Door for a control cabinet, 25 a year. Heights are from the cabinet's foot, widths from its middle.

- Cabinet front: 724 mm wide, 855 mm high. Its opening runs from 31.5 to 803.5 mm in height and to 340.5 mm each side.
- Gasket: 12 mm wide, 18 mm thick, to be squeezed to about 13 mm.
- Hinges: 60 mm long, at 300 and 705 mm, on the right edge as seen from outside; the door opens 120°.
- Lock: quarter-turn, body 19 mm across with flats at 16 mm, and a cam 35 mm long that grips behind the cabinet front.
- Two leads pass in grommets for 20 mm holes, 166 mm each side of the middle at 95 mm. A hood, 330 × 121 mm, covers each.
- Indoors, dusty.

The door must cover the opening and press evenly on its gasket. It is 724 mm wide and 805 mm high, starting 15 mm above the foot, and so overlaps the opening by 16.5 mm at top and bottom and 21.5 mm at the sides.

The door is laser-cut DC01 sheet, 1.5 mm thick, with two folds and a welded frame. The 14 mm side flanges stiffen the long edges and give the hinges something to be welded to. They also leave 12.5 mm behind the sheet, which squeezes the gasket as asked wherever the sheet stays flat. Top and bottom stay flat, which saves two folds and the corner welds.

With the folds alone, the door would not press evenly. Squeezed by 5.5 mm, soft EPDM foam pushes back with roughly 0.3 N per mm of its length (taking 0.025 N/mm² on 12 mm), while about 0.03 N/mm already bows a bare top edge out by 5.5 mm between the flanges. The gasket would lose nearly all its squeeze in the middle of the top, and dust could get in. The corners on the lock side, about 400 mm from the lock, would give by a few millimetres too. So a frame of 25 × 25 × 2 mm square steel tube is welded to the back of the sheet. Its outside lies 10 mm within the opening, but on the lock side only 295 mm from the middle, to clear the lock. It reaches 12.5 mm into the cabinet.

The tube's second moment of area is 16,300 mm⁴. Under the foam's 0.3 N/mm its top length bows by only 0.3 mm (5 × 0.3 × 700⁴ / (384 × 210,000 × 16,300)). The corners on the lock side give by about 1 mm: 0.65 mm under half the top's load, 105 N, and 0.28 mm under the side's own. Most of the squeeze is thus kept all round.

The lock sits just above mid-height, 318 mm from the middle. From there its cam reaches about 12 mm past the opening's edge, behind the cabinet front. Its hole, 19.4 mm with flats at 16.4 mm, stops the body from turning. The evenly squeezed gasket pushes the door out with about 900 N (0.3 N/mm on 2,990 mm), and the lock holds about half of that. Whoever orders the lock is therefore asked for one rated for at least 500 N, and the door has to be leaned on while the key is turned.

The two 20 mm lead holes lie under the hoods. The hoods and the frame are welded on before the door is coated.

CAD program (OpenSCAD, mm):

```openscad
// Upper cabinet door. y runs up from its lower edge, which is 15 above the cabinet's foot; z runs inward from its outer face, and x to the left as seen from outside.

$fn = 96;
eps = 0.01;

RIGHT = -1;
LEFT = 1;
SIDES = [RIGHT, LEFT];

CABINET_WIDTH = 724;
CABINET_SHEET = 1.5;
UPPER_CABINET = [848, 1703];  // heights of the body
LATCH_X = 318;
HOOD_Y = 166;
FRAME = [-330.5, 295, 26.5, 778.5];  // the stiffening frame's outside, from x to x and from y to y: 10 within the cabinet's opening, and clear of the lock
FRAME_TUBE = [25, 2];  // square tube and its wall

function height_of(span) = span[1] - span[0];

module oblong(x0, x1, y0, y1) {
    translate([x0, y0]) square([x1 - x0, y1 - y0]);
}

// A sheet folded to a U: its web on z = 0 and centred in x, its length along y from 0, both legs up; inside radius one thickness. Its children are the cut-outs in the web.
module channel(width, length, leg, thickness) {
    flat = width / 2 - 2 * thickness;

    module trough(radius, top) {
        hull() {
            for (s = SIDES) translate([s * flat, 2 * thickness]) circle(radius);
            oblong(-flat - radius, flat + radius, 2 * thickness, top);
        }
    }

    difference() {
        translate([0, length, 0]) rotate([90, 0, 0]) linear_extrude(length)
            difference() {
                trough(2 * thickness, leg);
                trough(thickness, leg + 1);
            }
        translate([0, 0, -eps]) linear_extrude(thickness + 2 * eps) children();
    }
}

// A ring of square tube, welded to the back of the sheet; the tube's edges are drawn sharp.
module stiffening_frame() {
    size = FRAME_TUBE[0];
    wall = FRAME_TUBE[1];

    module plan(inset) {
        oblong(FRAME[0] + inset, FRAME[1] - inset, FRAME[2] + inset, FRAME[3] - inset);
    }

    module ring(inset) {
        translate([0, 0, CABINET_SHEET + inset]) linear_extrude(size - 2 * inset)
            difference() {
                plan(inset);
                plan(size - inset);
            }
    }

    difference() {
        ring(0);
        ring(wall);
    }
}

module keyhole() {
    translate([LATCH_X, height_of(UPPER_CABINET) / 2])
        intersection() {
            circle(9.7);
            oblong(-10, 10, -8.2, 8.2);
        }
}

module entries() {
    for (s = SIDES) translate([s * HOOD_Y, 80]) circle(d = 20);
}

union() {
    channel(CABINET_WIDTH, height_of(UPPER_CABINET) - 50, 14, CABINET_SHEET) {
        keyhole();
        entries();
    }
    stiffening_frame();  // keeps the door flat against its gasket
}
```
